- Keeps fingers off a 7 kV ionizing needle at the bottom of a hanging probe, while clean air carries the ions away.
- Datum: the probe's flat lower end, about 18 × 30 mm, depths downward. The part sits on it, centred on a 3.4 mm hole.
- An M3 stud passes through the part into that hole. The needle's holder, a 5 mm hexagon 7 mm long, then bears on the part from below.
- The needle's point lies 14 mm below the holder's seat.
- The needle is fed through a 100 MΩ limiter.
- A socket spanner of Ø8 must reach the hexagon from below.
- A round-ended finger of Ø12 must not touch the point.
- Clean air flows down from the unit's outlet at 0.45 m/s. The probe hangs beside this stream, its axis 33 mm outside the outlet's edge, where the air is slower and is drawn sideways into the stream. It must sweep the point.
- The user must see from outside whether the needle is dirty.
- Room below the probe's end: 86 mm.
- Wiped with diluted isopropanol, 0 to 40 °C.
- 2400 a year, four on each unit.

A finger must stop short of the point, yet air must get in. The guard is a small bell of clear polycarbonate, injection-moulded, so the needle can be seen through it.

Its roof is 1.3 mm thick, which puts the point 15.3 mm down. The rim is at 22 mm, so the point lies 6.7 mm inside. The mouth is 11.9 mm wide. A 12 mm round fingertip jams there after 6 − √(6² − 5.95²) = 5.2 mm, which leaves 1.5 mm to the point. A spark from 7 kV can still jump that gap, but the limiter holds the current to 7000 V / 100 MΩ = 0.07 mA, which may prick but does no harm.

Two opposite notches rise 12 mm from the rim, to 5.3 mm above the point, and let air sweep across it. They are 5 mm wide at the rim, too narrow for a finger. The bell must be fitted with one notch toward the clean stream and one away from it, so that the air drawn into the stream passes through both. How fast it moves at the point is still to be measured.

The bell widens from 11.5 mm at the top to 14.5 mm at the rim, and the notches widen the same way, so the core draws straight out. Inside, the bell is 9 mm wide just below the roof's rounded corner, enough for the 8 mm spanner. The wall is 1.3 mm at the rim and 1.4 mm below the roof, close to the roof's 1.3 mm, which lets the part cool evenly. A 3.4 mm hole passes the stud.

The part in FreeCAD (millimetres):

```python
"""Needle guard."""

import math

import FreeCAD as App
import Part
from FreeCAD import Vector

CLEAR = {3: 3.4, 4: 4.5, 5: 5.5, 6: 6.6}
GUARD_TOP_D, GUARD_D, GUARD_H, GUARD_WALL = 11.5, 14.5, 22, 1.3

bottom = Vector(0, 0, -GUARD_H)
guard = Part.makeCone(GUARD_D / 2, GUARD_TOP_D / 2, GUARD_H, bottom)
guard = guard.cut(
    Part.makeCone(GUARD_D / 2 - GUARD_WALL, GUARD_TOP_D / 2 - GUARD_WALL, GUARD_H - GUARD_WALL, bottom)
)
inner_rim = [
    e for e in guard.Edges
    if isinstance(e.Curve, Part.Circle) and abs(e.CenterOfMass.z + GUARD_WALL) < 1e-4
]
guard = guard.makeFillet(0.6, inner_rim)
guard = guard.cut(Part.makeCylinder(CLEAR[3] / 2, GUARD_H, bottom))

# two notches let air sweep the point
notch_w, notch_h = 5, 12
notch_top_w = notch_w - 2 * notch_h / math.tan(math.radians(85))
profile = Part.makePolygon([
    Vector(-notch_w / 2, -GUARD_D, -GUARD_H),
    Vector(notch_w / 2, -GUARD_D, -GUARD_H),
    Vector(notch_top_w / 2, -GUARD_D, -GUARD_H + notch_h),
    Vector(-notch_top_w / 2, -GUARD_D, -GUARD_H + notch_h),
    Vector(-notch_w / 2, -GUARD_D, -GUARD_H),
])
guard = guard.cut(Part.Face(profile).extrude(Vector(0, 2 * GUARD_D, 0)))

result = guard
Part.show(result)
```
